- Job: an internal gear that turns a conveyor drum from a pinion inside it.
- Datum: the seat on the drum's end housing, z into the drum.
- Pinion: 18 straight teeth, module 3, 20 degrees, on an axis 111 mm from the drum's. Its teeth run from z = 5 to 52. It turns at 74 rpm; the drum needs 14 to 15.
- Housing: pilot 287.86 in diameter and 3 high; eight M8 threads and two 10 mm dowels on a 304 circle.
- It enters through a ring of 330 bore. Outside a radius of 130, a fixed casting begins at z = 56.
- Torque 1,420 N m, with brief peaks of twice that, in gear oil.
- Quantity: 600 a year.

Centres of 111 mm with an 18-tooth pinion fix 92 teeth, which brings the drum to 14.4 rpm. The tooth force is 1,420 / 0.138 m = 10.3 kN, so I take 42CrMo4. It is turned from hollow bar, and the teeth are shaped right through with a pinion cutter and nitrided. A broach would have to be 283.5 mm across, too dear for 600 rims a year.

The outside is 326, which passes the 330 ring with 2 mm all round. That leaves 21 mm of metal behind the tooth roots for the screws. Their heads are sunk 8.5 mm, so nothing stands proud of the inner face.

The rim is 48 wide, 8 mm short of the casting. A recess 288 in diameter and 4 deep fits over the pilot, so the teeth begin at z = 4 and share 43 mm with the pinion. Two reamed holes midway between screws take the dowels, which back up the screws' friction at peak torque.

The model, in CadQuery:

```python
"""Geared rim."""

from math import acos, cos, degrees, pi, radians, sin, tan
import cadquery as cq

EDGE = 1
CLEAR = {5: 5.5, 6: 6.6, 8: 9, 10: 11}  # ISO 273 medium
COUNTERBORE = {6: 11, 8: 14, 10: 18}  # for ISO 4762 heads
PRESSURE_ANGLE = 20
TIP_CHAMFER = 1
THINNING = 0.12
RIM_ROOT_ROUND = 0.38  # modules
MODULE_3 = 3
RIM_TEETH = 92
RIM_ADDENDUM = 0.8
RIM_D, RIM_W = 326, 48
RIM_PILOT_D = 288
RIM_RECESS = 4
RIM_CORNER = 0.8
RIM_SCREWS, RIM_CIRCLE, RIM_HEAD_DEPTH, RIM_DOWEL = 8, 304, 8.5, (10, 30)  # M8
RIM_DOWEL_FROM = 180 / RIM_SCREWS


def polar(r, angle):
    return cq.Vector(r * cos(radians(angle)), r * sin(radians(angle)), 0)


def pitch_radius(module, teeth):
    return module * teeth / 2


def gap_outline(module, teeth):
    """The gap between two involute teeth, centred on x, rounded at their roots and open past their tips."""
    pitch_r, pressure = pitch_radius(module, teeth), radians(PRESSURE_ANGLE)
    base_r, root_r, mouth_r = pitch_r * cos(pressure), pitch_r + 1.25 * module, pitch_r - 1.15 * module
    lean, rounding = acos(base_r / root_r), module * RIM_ROOT_ROUND
    toe_r = root_r - rounding * (1 - sin(lean))

    def half(r):
        roll = acos(base_r / r)
        return degrees(pi / 2 / teeth + THINNING / 2 / pitch_r - (tan(roll) - roll - tan(pressure) + pressure))

    radii = [toe_r + (mouth_r - toe_r) * (k / 5) ** 1.5 for k in range(6)]
    floor = half(toe_r) - degrees(rounding * cos(lean) / root_r)

    def flank(side):
        return cq.Edge.makeSpline([polar(r, side * half(r)) for r in radii])

    def root_round(side):
        return cq.Edge.makeTangentArc(
            polar(root_r, side * floor), polar(1, side * (floor + 90)), polar(toe_r, side * half(toe_r))
        )

    mouth = cq.Edge.makeThreePointArc(polar(mouth_r, half(mouth_r)), polar(mouth_r, 0), polar(mouth_r, -half(mouth_r)))
    root = cq.Edge.makeThreePointArc(polar(root_r, -floor), polar(root_r, 0), polar(root_r, floor))
    return cq.Wire.assembleEdges([root, root_round(1), flank(1), mouth, flank(-1), root_round(-1)])


def rim_section():
    tip_r = pitch_radius(MODULE_3, RIM_TEETH) - RIM_ADDENDUM * MODULE_3
    pilot_r, outer_r = RIM_PILOT_D / 2, RIM_D / 2
    bend = RIM_CORNER * (1 - cos(radians(45)))
    return (
        cq.Workplane("XZ")
        .moveTo(pilot_r + 0.5, 0)
        .lineTo(outer_r - EDGE, 0)
        .lineTo(outer_r, EDGE)
        .lineTo(outer_r, RIM_W - EDGE)
        .lineTo(outer_r - EDGE, RIM_W)
        .lineTo(tip_r + TIP_CHAMFER, RIM_W)
        .lineTo(tip_r, RIM_W - TIP_CHAMFER)
        .lineTo(tip_r, RIM_RECESS + TIP_CHAMFER)
        .lineTo(tip_r + TIP_CHAMFER, RIM_RECESS)
        .lineTo(pilot_r - RIM_CORNER, RIM_RECESS)
        .threePointArc((pilot_r - bend, RIM_RECESS - bend), (pilot_r, RIM_RECESS - RIM_CORNER))
        .lineTo(pilot_r, 0.5)
        .close()
    )


gap = cq.Solid.extrudeLinear(gap_outline(MODULE_3, RIM_TEETH), [], cq.Vector(0, 0, RIM_W))
gaps = cq.Workplane("XY").polarArray(0, 0, 360, RIM_TEETH).eachpoint(lambda place: gap.moved(place))

rim = (
    rim_section()
    .revolve(360, (0, 0), (0, 1))
    .copyWorkplane(cq.Workplane("XY", origin=(0, 0, RIM_W)))
    .polarArray(RIM_CIRCLE / 2, 0, 360, RIM_SCREWS)
    .cboreHole(CLEAR[8], COUNTERBORE[8], RIM_HEAD_DEPTH)
    .polarArray(RIM_CIRCLE / 2, RIM_DOWEL_FROM, 360, 2)
    .hole(RIM_DOWEL[0])
    .cut(gaps)
)

result = rim
```
